This part closes the back of a joint motor and gets rid of its driver's heat; there is no fan. Zero is the housing's rear face, outward positive, with angles taken from the socket, clockwise as seen from behind the motor.

The housing is 84 mm across. A 76 mm circuit board lies on it with its outer face at 1.6. Three M2.5 threads under the board, on a 69 mm circle at 60, 180 and 300 degrees, take cap and board together. Three pairs of power switches sit 28.5 mm from the axis at 105, 150 and 210 degrees. Each pair covers 3.6 x 13 mm and its top is at 2.6. A soft pad, 1.5 mm thick and 6 W/mK, goes over them and wants 20 to 30% squeeze.

The sockets begin 10 mm from the axis. One or two plugs enter radially, 25 mm wide together and 8.8 mm above the board. The neighbouring motor leaves 10.5 mm outward, in a bore of 84.6. Make 20,000 a year.

The cap is a heat sink first, so it is metal, and at this volume die-cast A380 gives posts, ribs and screw holes without machining.

Three ribs stand inside the roof, opposite the switches, and end at 3.75 mm. That leaves 1.15 for the pad, a squeeze of 23%. Their faces total about 140 mm², so the pad costs 0.00115 / (6 x 0.00014) = 1.4 K/W.

Three posts, 7.4 mm across at the tip, press the board down at its screws. The rim stops 0.4 mm short of the housing, so that the posts bear and not the rim. Screw heads sink into 5.2 mm pockets.

Walls and roof are 1.6 mm and the cap ends at 10.2. A roof over the plugs would pass the 10.5 limit, so a 26 mm window runs through roof and rim. Posts and ribs have 3 degrees of draft.

CAD program (FreeCAD, mm):

```python
"""Large drive cap. Here z = 0 is the motor's output face and Z points toward the output, so that the housing's rear face is z = -59.8
and outward is -Z. X points to the socket, and angles run from X toward Y."""

import math
import FreeCAD as App
import Part
from FreeCAD import Vector

Z = Vector(0, 0, 1)
DRAFT = 1.5
CLEARANCE = {2.5: 2.9}
CAP_HEAD = {2.5: (4.5, 2)}  # ISO 4762: head, key

# Large drive
d = 84
length = 70
cap_circle = 69
mouth = 28  # the socket's mouth from the axis
window = (18, 22, 8.8)  # for socket and plug in the cap: length behind the mouth, width, height under a hood
bridge = (28.5, 3.6, 13)  # each pair of power switches: its middle from the axis, width, length

CAP_HEIGHT, CAP_WALL = 10.2, 1.6
CHIP_HEIGHT = 1  # the height of the power switches
THERMAL_PAD, PAD_SQUEEZE = 1.5, 0.35  # as it is cut, and how far the cap's ribs press into it
BOARD = 1.6  # thickness of all circuit boards
CAP_ANGLES = (60, 180, 300)
PHASE_ANGLES = (105, 150, 210)
CAP_PLAY = 0.4  # between a cap's rim and its housing, so that the posts bear on the board

board_z = CAP_HEIGHT - length
screw, grip = 2.5, 6


def polar(radius, angle, z=0):
    return Vector(radius * math.cos(math.radians(angle)), radius * math.sin(math.radians(angle)), z)


def cone(at, way, d, length, draft):
    """A round bar of diameter d at `at` that widens by `draft` along `way`."""
    return Part.makeCone(d / 2, d / 2 + length * math.tan(math.radians(draft)), length, at, way)


def rounded(x0, x1, y0, y1, z, r):
    """A rectangle with round corners."""
    k = r * (1 - math.sqrt(0.5))

    def line(a, b):
        return Part.LineSegment(Vector(*a, z), Vector(*b, z)).toShape()

    def arc(a, b, c):
        return Part.Arc(Vector(*a, z), Vector(*b, z), Vector(*c, z)).toShape()

    return Part.Wire([
        line((x0 + r, y0), (x1 - r, y0)),
        arc((x1 - r, y0), (x1 - k, y0 + k), (x1, y0 + r)),
        line((x1, y0 + r), (x1, y1 - r)),
        arc((x1, y1 - r), (x1 - k, y1 - k), (x1 - r, y1)),
        line((x1 - r, y1), (x0 + r, y1)),
        arc((x0 + r, y1), (x0 + k, y1 - k), (x0, y1 - r)),
        line((x0, y1 - r), (x0, y0 + r)),
        arc((x0, y0 + r), (x0 + k, y0 + k), (x0 + r, y0)),
    ])


def slab(x0, x1, y0, y1, start, end, draft, radius):
    """A rectangle carried along z from start to end, growing by `draft`."""
    grow = abs(end - start) * math.tan(math.radians(draft))
    return Part.makeLoft([
        rounded(x0, x1, y0, y1, start, radius),
        rounded(x0 - grow, x1 + grow, y0 - grow, y1 + grow, end, radius),
    ], True, True)


def turn(profile):
    """Revolves a closed (radius, z) profile about Z."""
    points = [Vector(r, 0, z) for r, z in profile]
    return Part.Face(Part.makePolygon(points + points[:1])).revolve(Vector(0, 0, 0), Z, 360)


def cap_posts(top):
    """Three posts press the board on the end shield, and three ribs take the heat of its power switches; they all reach to `top`."""
    r, w, long = bridge
    face = board_z - BOARD
    rib = slab(r - w / 2, r + w / 2, -long / 2, long / 2, face - CHIP_HEIGHT - THERMAL_PAD + PAD_SQUEEZE, top, 3, 0.8)
    posts = [cone(polar(cap_circle / 2, a, face), -Z, 7.4, face - top, 3) for a in CAP_ANGLES]
    return posts + [rib.rotated(Vector(0, 0, 0), Z, a) for a in PHASE_ANGLES]


def cap_holes(draft):
    return [cone(polar(cap_circle / 2, a, board_z), -Z, CLEARANCE[screw] + 0.3, 7, draft) for a in CAP_ANGLES]


# The rear cap is the driver's heat sink. The plug goes in by a window.
rim, (long, w, high) = board_z - CAP_PLAY, window
w = w / 2 + 2  # the waist drive has two plugs side by side
top = -length

skin = turn([(0, rim), (d / 2, rim), (d / 2 - 0.25, top + 1.2), (d / 2 - 1.5, top), (0, top)])
# The cored pockets for the screw heads
skin = skin.cut([cone(polar(cap_circle / 2, a, board_z - grip), -Z, CAP_HEAD[screw][0] + 0.7, 8, 1) for a in CAP_ANGLES])

room = turn([(0, rim + 1), (d / 2 - CAP_WALL, rim + 1), (d / 2 - CAP_WALL - 0.4, top + CAP_WALL + 0.5),
             (d / 2 - CAP_WALL - 1, top + CAP_WALL), (0, top + CAP_WALL)])
room = room.fuse(slab(mouth - long - 0.8, d, -w, w, rim + 1, top - 1, -DRAFT, 0.6))
room = room.cut(cap_posts(top - 2))
room = room.fuse(cap_holes(-1))

result = skin.cut(room)
Part.show(result)
```
